This is the fixed half of a hand-held spoke tension meter. Datum: middle of the bottom edge, x right, y up, in mm. Angles are about the pivot, anticlockwise from x.

- Pivot pin: 4.98 spigot at (9.5, 18.5).
- Two spoke posts: 5 mm shanks at (±51, 10), filling 6.2 mm countersinks behind; 45 N down on each.
- Spring anchor: 5.02 knurled shank at (46, 31).
- Moving post, 7.5 diameter: passes through at radius 9.5, from 171° to 204°.
- Pointer spacer, 6 diameter: passes through at radius 161.5. The body stops it at 107.7° and 75.2°, with up to 43 N.
- Pointer tip: radius 167.8. Show 50 marks, 0.67° apart, from 107.7°.
- Right grip: bears on a straight edge at x = 22.5; M3 screw at (19, 96).
- Left grip: moves in to x = -11.3 at y = 96.

It hangs on a 6 mm hook. Limit 110 g; 3,000 a year.

Sheet aluminium, 6061-T6, keeps a plate this large near 90 g at 3 mm, which still gives the M3 grip screw six turns of thread. The outline, slots and hanging hole are laser cut, so no blanking die is needed. The fitted holes are drilled and reamed in one jig.

The arc slot is 8.5 mm wide, 1.25 mm clear of the spacer on each side, and its round ends are the stops. The window for the moving post is 10 mm wide and never touches it. That leaves a 2 mm web beside the pivot hole.

The neck is 30 mm wide. Its left edge at x = -7.5 stays 3.8 mm clear of the moving grip. The base leaves 10 mm of plate round each post's centre.

The ticks are V-grooves 0.5 mm wide and 0.25 mm deep, every fifth one longer. They are cut after anodising, so they show bright.

The part in CadQuery (millimetres):

```python
"""Body."""

from math import acos, atan2, cos, degrees, radians, sin, tan
import cadquery as cq


def polar(r, angle):
    return cq.Vector(r * cos(radians(angle)), r * sin(radians(angle)))


def bearing(v):
    return degrees(atan2(v.y, v.x)) % 360


def tangent(point, centre, r, side):
    """Where a line from point touches a circle; side 1 is anticlockwise about the centre, -1 clockwise."""
    reach = cq.Vector(point) - centre
    return centre + polar(r, bearing(reach) + side * degrees(acos(r / reach.Length)))


PLATE = 3
HEIGHT, BASE_W, HEAD_W = 196, 122, 120
PIVOT = cq.Vector(9.5, 18.5)
NECK_LEFT, NECK_W = -7.5, 30
BASE_R = 10
LEFT_SIDE_H, LEFT_SLOPE, LEFT_CORNER_R = 20.5, 25, 10
RIGHT_SIDE_H, RIGHT_SLOPE, RIGHT_CORNER_R = 33, 22, 15
LEFT_NECK_H, LEFT_NECK_R = 148, 20
RIGHT_NECK_H, RIGHT_NECK_R = 146.5, 15
HEAD_LEFT, HEAD_R = -54.5, 16
ARC_R, ARC_W = HEIGHT - PIVOT.y - HEAD_R, 8.5
ARC_ENDS = [degrees(acos((x - PIVOT.x) / ARC_R)) for x in (HEAD_LEFT + HEAD_R, HEAD_LEFT + HEAD_W - HEAD_R)]
WINDOW_W, WINDOW_ANGLE = 10, 60
HANG_AT, HANG_D = (2.5, 160), 9
FIXED_AT = [(side * (BASE_W / 2 - BASE_R), BASE_R) for side in (-1, 1)]
ADJUSTER_AT = (46, 31)
TICKS, TICK_GROUP, TICK_STEP, TICK_W = 50, 5, 0.67, 0.5
TICK_R, TICK_LONG, TICK_SHORT, TICK_DEPTH = 169, 5.5, 4, TICK_W / 2
RIVET_LIP = 0.6
M3 = 3
SPIGOT_D = 5
SPACER_D = 6
OVERRUN = degrees((ARC_W - SPACER_D) / 2 / ARC_R)
ZERO = ARC_ENDS[0] + OVERRUN
POST_ARM = 9.5
POST_HOLE = 5
STUD_HOLE = 5
GRIP_H = 77.5
GRIP_SCREW_IN = 3.5
BODY_SCREW_AT = (NECK_LEFT + NECK_W - GRIP_SCREW_IN, PIVOT.y + GRIP_H)


def arc_slot(r, start, end, width):
    """A round-ended slot along an arc about the pivot, anticlockwise from start to end."""
    inner, outer, middle = r - width / 2, r + width / 2, (start + end) / 2
    first = PIVOT + polar(outer, start)
    return (
        cq.Workplane("XY")
        .moveTo(first.x, first.y)
        .threePointArc(PIVOT + polar(outer, middle), PIVOT + polar(outer, end))
        .threePointArc(PIVOT + polar(r, end) + polar(width / 2, end + 90), PIVOT + polar(inner, end))
        .threePointArc(PIVOT + polar(inner, middle), PIVOT + polar(inner, start))
        .threePointArc(PIVOT + polar(r, start) + polar(width / 2, start - 90), first)
        .close()
        .extrude(PLATE)
    )


def body_blank():
    half, neck_right = BASE_W / 2, NECK_LEFT + NECK_W
    left_end, right_end = [PIVOT + polar(ARC_R, a) for a in ARC_ENDS]
    left_top, right_top = [PIVOT + polar(ARC_R + HEAD_R, a) for a in ARC_ENDS]
    left_neck, right_neck = (NECK_LEFT, LEFT_NECK_H), (neck_right, RIGHT_NECK_H)
    start, end = tangent(left_neck, left_end, HEAD_R, -1), tangent(right_neck, right_end, HEAD_R, 1)
    corners = [
        (left_neck, LEFT_NECK_R),
        ((NECK_LEFT, LEFT_SIDE_H + (half + NECK_LEFT) * tan(radians(LEFT_SLOPE))), LEFT_NECK_R),
        ((-half, LEFT_SIDE_H), LEFT_CORNER_R),
        ((-half, 0), BASE_R),
        ((half, 0), BASE_R),
        ((half, RIGHT_SIDE_H), RIGHT_CORNER_R),
        ((neck_right, RIGHT_SIDE_H + (half - neck_right) * tan(radians(RIGHT_SLOPE))), RIGHT_NECK_R),
        (right_neck, RIGHT_NECK_R),
    ]
    blank = (
        cq.Workplane("XY")
        .polyline([start, *[point for point, _ in corners], end])
        .threePointArc(right_end + cq.Vector(HEAD_R, 0), right_top)
        .threePointArc(PIVOT + cq.Vector(0, ARC_R + HEAD_R), left_top)
        .threePointArc(left_end - cq.Vector(HEAD_R, 0), start)
        .close()
        .extrude(PLATE)
    )
    for (x, y), r in corners:
        blank = blank.edges(cq.selectors.NearestToPointSelector((x, y, PLATE / 2))).fillet(r)
    return (
        blank
        .cut(arc_slot(ARC_R, ARC_ENDS[1], ARC_ENDS[0], ARC_W))
        .cut(arc_slot(POST_ARM, 180 - WINDOW_ANGLE / 2, 180 + WINDOW_ANGLE / 2, WINDOW_W))
    )


def ticks():
    """Each tick's place, with x along it, and its length."""
    return [
        (
            cq.Location((PIVOT.x, PIVOT.y, PLATE))
            * cq.Location((0, 0, 0), (0, 0, 1), ZERO - i * TICK_STEP)
            * cq.Location((TICK_R, 0, 0)),
            TICK_SHORT if i % TICK_GROUP else TICK_LONG,
        )
        for i in range(TICKS)
    ]


def tick_groove(length):
    cone = cq.Solid.makeCone(0, TICK_W / 2, TICK_DEPTH, cq.Vector(0, 0, -TICK_DEPTH))
    ends = cq.Workplane("XY").rarray(length - TICK_W, 1, 2, 1).eachpoint(lambda loc: cone.moved(loc))
    return (
        cq.Workplane("YZ")
        .polyline([(-TICK_W / 2, 0), (0, -TICK_DEPTH), (TICK_W / 2, 0)])
        .close()
        .extrude((length - TICK_W) / 2, both=True)
        .union(ends)
    )


grooves = {length: tick_groove(length).val() for length in (TICK_LONG, TICK_SHORT)}

body = (
    body_blank()
    .faces(">Z").workplane(origin=(0, 0, 0))
    .pushPoints([HANG_AT]).hole(HANG_D)
    .pushPoints([PIVOT]).hole(SPIGOT_D)
    .pushPoints([ADJUSTER_AT]).hole(STUD_HOLE)
    .pushPoints([BODY_SCREW_AT]).hole(M3)
)
# the underside's workplane has its y reversed
body = (
    body.faces("<Z").workplane(origin=(0, 0, 0))
    .pushPoints([(x, -y) for x, y in FIXED_AT])
    .cskHole(POST_HOLE, POST_HOLE + 2 * RIVET_LIP, 90)
)
body = body.cut(cq.Workplane("XY").newObject([grooves[length].moved(place) for place, length in ticks()]))

result = body
```
